The cook tightens and loosens a pressure cooker's lid with this knob, often with wet hands. Heights are from the top of the clamping bar under it.

- It sits on a brass post with a 12 mm square, corners rounded to 15.8 across. The square ends at height 18 and has an M4 thread in its end, 9 deep.
- The bar, 43 wide, does not turn and must not be rubbed.
- Torque: up to 6 N·m, clockwise to tighten. The direction must be visible from above.
- A valve weight stands to one side, its nearest edge 66 from the axis. Fingers must reach it.
- Hot steam nearby, metal below at up to 125 °C; gripped with bare hands.
- 30,000 a year.

Bare hands over hot metal call for a material that insulates and does not soften, so the knob is phenolic, compression moulded.

It is 80 mm across its four lobes. 6 N·m then takes 75 N at each of two opposite lobes, and 26 mm remain for fingers beside the valve weight. The scallops between the lobes keep a wet hand from slipping.

The hub stands 1 mm clear of the bar. Its square socket is 17 mm deep, 12.5 wide at the mouth and 12.2 at the end: enough taper to leave the mould, and snug at the top. An M4 x 10 screw holds the knob down, its head sunk well below the face, for it brings up the heat of the brass post. The head is 3.1 high: in a recess of 3.4 it would lie only 0.3 mm down, where a bare palm presses on it. The recess is therefore 6.4 mm deep, which puts the head 3.3 mm down; 2.6 mm of phenolic stay under it, and the screw reaches 7.4 mm into the post's thread.

Thick phenolic cures slowly, so the underside is hollowed round a 28 mm hub, leaving about 6 to 7 mm at the top. The lobes have 1.5° of draft. A curved arrow, 1 mm deep, shows the way to tighten and cannot wear off like print.

The part in CadQuery (millimetres):

```python
"""Knob. Four lobes round a flat face; origin at the foot of the hub."""

from math import acos, atan2, cos, degrees, pi, radians, sin, tan
import cadquery as cq

DRAFT = 1.5
SQUARE = 12
SQUARE_L = 17
KNOB_R, SCALLOP_IN, SCALLOP_R, LOBE_FILLET, KNOB_FACE_R = 40, 35, 22, 10, 24
KNOB_H, KNOB_SKIRT, KNOB_CROWN, KNOB_EDGE, KNOB_WALL, HUB_R = 26, 7, 6, 2.5, 6, 14  # heights and hollow
KNOB_SEAT = KNOB_H - 6.4  # for the head of an ISO 7045 M4 screw, which is hot: sunk out of the palm's reach
ARROW_R, ARROW_W, ARROW_ANGLES, ARROW_DEPTH = 18, 3.5, (182, 205, 285), 1


def polar(r, a):
    """The point at radius r and angle a (radians)."""
    return r * cos(a), r * sin(a)


def drafted(centre, r, draft, start=0, sweep=360):
    """A cone, or a sector of one, with radius r at KNOB_EDGE above the skirt."""
    slope = tan(radians(draft))
    cone = cq.Solid.makeCone(
        r + KNOB_EDGE * slope,
        r - (KNOB_H - KNOB_EDGE) * slope,
        KNOB_H,
        cq.Vector(*centre, KNOB_SKIRT),
        cq.Vector(0, 0, 1),
        sweep,
    )
    return cone.rotate(cq.Vector(*centre, 0), cq.Vector(*centre, 1), start)


def turned(rows):
    """A solid of revolution from its half section (r, z)."""
    return cq.Workplane("XZ").polyline(rows).close().revolve(360, (0, 0, 0), (0, 1, 0))


crown, core = KNOB_H - 0.6, SCALLOP_IN - 5
tip, neck, tail = (radians(a) for a in ARROW_ANGLES)

# centres of the lobe fillets and of the scallops
fillet_at, scallop_at = KNOB_R - LOBE_FILLET, SCALLOP_IN + SCALLOP_R
span = acos((fillet_at**2 + scallop_at**2 - (SCALLOP_R + LOBE_FILLET) ** 2) / (2 * fillet_at * scallop_at))
half = pi / 4 - span  # half the angle of a lobe's outer arc
turn = atan2(scallop_at * sin(span), scallop_at * cos(span) - fillet_at)  # angle of a lobe fillet
lobes = [i * pi / 2 for i in range(4)]

corners = []
for a in lobes:
    corners += [polar(fillet_at, a - half), polar(fillet_at, a + half), polar(scallop_at, a + pi / 4)]
knob = cq.Workplane("XY", origin=(0, 0, KNOB_SKIRT)).polyline(corners).close().extrude(KNOB_H)
for a in lobes:
    knob = knob.cut(drafted(polar(scallop_at, a + pi / 4), SCALLOP_R, -DRAFT))
for a in lobes:
    knob = knob.union(drafted((0, 0), KNOB_R, DRAFT, degrees(a - half), degrees(2 * half)))
    for side, start in ((a - half, a - half - turn), (a + half, a + half)):
        knob = knob.union(drafted(polar(fillet_at, side), LOBE_FILLET, DRAFT, degrees(start), degrees(turn)))

dome = (
    cq.Workplane("XZ")
    .moveTo(KNOB_R + 2, crown - KNOB_CROWN)
    .lineTo(KNOB_R + 2, 0)
    .lineTo(0, 0)
    .lineTo(0, crown)
    .lineTo(KNOB_FACE_R, crown)
    .tangentArcPoint((KNOB_R + 2, crown - KNOB_CROWN), relative=False)
    .close()
    .revolve(360, (0, 0, 0), (0, 1, 0))
)
knob = knob.intersect(dome)
knob = knob.edges("%BSPLINE").fillet(KNOB_EDGE)
knob = knob.faces("<Z").edges().fillet(KNOB_EDGE)

knob = knob.union(
    turned([(0, 0), (KNOB_FACE_R + 0.6, 0), (KNOB_FACE_R + 0.6, KNOB_H - 1.2), (KNOB_FACE_R, KNOB_H), (0, KNOB_H)])
)
hollow = (
    turned([(HUB_R, 0), (core + 1, 0), (core, KNOB_H - KNOB_WALL - 1), (HUB_R + 1, KNOB_H - KNOB_WALL - 1)])
    .faces(">Z")
    .edges(cq.selectors.RadiusNthSelector(-1))
    .fillet(5)
    .faces(">Z")
    .edges(cq.selectors.RadiusNthSelector(0))
    .fillet(3)
)
knob = knob.cut(hollow)

square = cq.Sketch().rect(SQUARE + 0.5, SQUARE + 0.5).vertices().fillet(1)
knob = knob.cut(cq.Workplane("XY").placeSketch(square).extrude(SQUARE_L, taper=0.55))
knob = knob.cut(
    turned([(0, SQUARE_L), (2.25, SQUARE_L), (2.35, KNOB_SEAT), (4.2, KNOB_SEAT), (4.3, KNOB_H), (0, KNOB_H)])
)  # for the M4 screw

# the arrow shows the way to tighten
end = tail - radians(1)
middle = (neck + end) / 2
outer, inner = ARROW_R + ARROW_W / 2, ARROW_R - ARROW_W / 2
arrow = (
    cq.Workplane("XY", origin=(0, 0, KNOB_H))
    .moveTo(*polar(ARROW_R - 1, tip))
    .lineTo(*polar(ARROW_R + 4, neck))
    .lineTo(*polar(outer, neck))
    .threePointArc(polar(outer, middle), polar(outer, end))
    .lineTo(*polar(inner, end))
    .threePointArc(polar(inner, middle), polar(inner, neck))
    .lineTo(*polar(ARROW_R - 4.5, neck))
    .close()
    .extrude(-ARROW_DEPTH)
)
knob = knob.cut(arrow)

result = knob
```
